The robot's side of a heavy hub-motor wheel needs a cover that carries a bearing and lets the fixed axle out. Take the hub's rear face as zero, plus toward the robot; sizes in mm.

- Hub: 137 bore, 3.7 deep before it narrows, with an O-ring at its edge, eight M4 tapped holes on a 147 circle. The tyre leaves room for 178.6 across.
- Bearing: 25 x 47 x 12, with C4 play, from 0 to 12. Its outer ring turns under up to 2.1 kN radial load and 0.74 kN pushing it toward the robot. Its inner ring is 32 across and stands still.
- Lip seal: 25 x 35 x 4, outside the bearing.
- Fixed sensor parts inside reach -0.9, between 30 and 60 from the axis.
- The chassis clamp begins at 22.

The wheel gets hosed. Inside it the motor's winding may reach 130 C, where the drive trips. Two wheel types use this cover: 10,000 a year in all.

Bearing and seal in line need 18 mm of depth, while the rest of the cover only has to clear the sensor parts. So it is a flat dome with a boss, 55 mm across, in its middle. The ceiling lies at 2 mm, 2.9 mm from the sensors, under 4 mm of metal. Eight 3 mm ribs between the screws carry the bearing's load out across the dome.

At 10,000 a year A380 die casting suits the ribs and dome. Spigot and pocket are then turned in one chucking to hold the rotor central.

The pocket is 0.023 mm a side under the bearing's size, against creep. Aluminium outgrows the steel ring as it warms, and at about 100 C the mean fit is gone. So the ring is shrunk into the warmed cover with retaining compound for 175 C. The squeeze takes up some of the bearing's play, hence C4. The pocket's floor at 12 mm takes the push toward the robot. The 35 mm seal bore starts there and clears the still inner ring. The boss ends 4 mm short of the clamp.

The part in CadQuery (millimetres):

```python
"""Large rear cover."""

import math
import cadquery as cq

SLIP = 0.04  # play of a spigot, a side
LEAD_IN = 0.5
DRAFT = 1.5  # degrees, die castings
CAST_R = 1.5  # inside corners of castings
SPIGOT_L, SPIGOT_T = 3.5, 2.5
PILOT_STEP = 0.5
REAR_SCREWS_OUT = 5
M4_CLEAR = 4.5
RING_R = 68

# BEARING 6005 and its boss
OUTER, TIGHT, WIDTH = 47, 0.023, 12
SEAL, WALL, BOSS_R = 35, 4, 27.5
SEAL_T, SEAL_GAP, SEAL_LIP = 4, 0.5, 1.5

R, EDGE, SCREWS = 89, 4, 8
MOUTH = 0
TOP = MOUTH + WIDTH + SEAL_GAP + SEAL_T + SEAL_LIP


def outline(points):
    """A closed outline; a third number rounds that corner."""
    corners = [p[:2] for p in points]
    sketch = cq.Sketch().polygon([*corners, corners[0]])
    for u, v, radius in (p for p in points if len(p) == 3):
        sketch = sketch.reset().vertices(cq.selectors.NearestToPointSelector((u, v, 0))).fillet(radius)
    return sketch.reset()


def rib(thickness, side):
    """A radial rib along +x with the given side view, thinner toward its crest."""
    low, high = min(z for _, z in side), max(z for _, z in side)
    root = thickness / 2 + 0.2
    crest = root - (high - low) * math.tan(math.radians(2 * DRAFT))
    section = [(-root, low), (root, low), (crest, high), (-crest, high)]
    return (
        cq.Workplane("XZ").polyline(side).close().extrude(thickness, both=True)
        .intersect(cq.Workplane("YZ").polyline(section).close().extrude(100, both=True))
    )


def stepped(steps, start):
    """The turned line of such steps, each with a lead-in."""
    line = []
    for r, floor in steps:
        line += [(r + 0.3, start), (r, start + 0.3), (r, floor)]
        start = floor
    return line


roof, spigot = MOUTH + 2, RING_R + PILOT_STEP
deck = roof + WALL

# The steps of a bearing boss, as (radius, floor), from its mouth at start.
steps = [(OUTER / 2 - TIGHT, MOUTH + WIDTH), (SEAL / 2, TOP - SEAL_LIP), (SEAL / 2 - 2, TOP)]

outside = [
    (SEAL / 2 + 2, TOP),
    (BOSS_R, TOP - 3, 2),
    (BOSS_R + 0.5, deck, CAST_R),
    (spigot - 2, deck, 2),
    (spigot, EDGE, 1),
    (R - LEAD_IN, EDGE),
]
edge = [(R, EDGE - LEAD_IN), (R, 0)]
joint = [(spigot - SLIP, 0), (spigot - SLIP, LEAD_IN - SPIGOT_L), (spigot - SLIP - LEAD_IN, -SPIGOT_L)]
hollow = [
    (spigot - SPIGOT_T, -SPIGOT_L),
    (spigot - SPIGOT_T - 1.5, roof, CAST_R),
    (BOSS_R + (roof - MOUTH) * 0.05, roof, 0.8),
    (BOSS_R, MOUTH),
]

# Section of a cover: joint and pocket are turned in one chucking, the rest is cast.
section = stepped(steps, MOUTH) + outside + edge + joint + hollow
cover = cq.Workplane("XZ").placeSketch(outline(section)).revolve(360, (0, 0, 0), (0, 1, 0))

gusset = rib(3, [(BOSS_R - 2, deck - 1), (BOSS_R - 2, TOP - 3.5), (spigot - 8, deck - 1)])
for k in range(SCREWS):
    cover = cover.union(gusset.rotate((0, 0, 0), (0, 0, 1), (180 + 360 * k) / SCREWS))

screw_holes = (
    cq.Workplane("XY")
    .polarArray(spigot + REAR_SCREWS_OUT, 0, 360, SCREWS)
    .circle(M4_CLEAR / 2)
    .extrude(EDGE)
)

result = cover.cut(screw_holes)
```
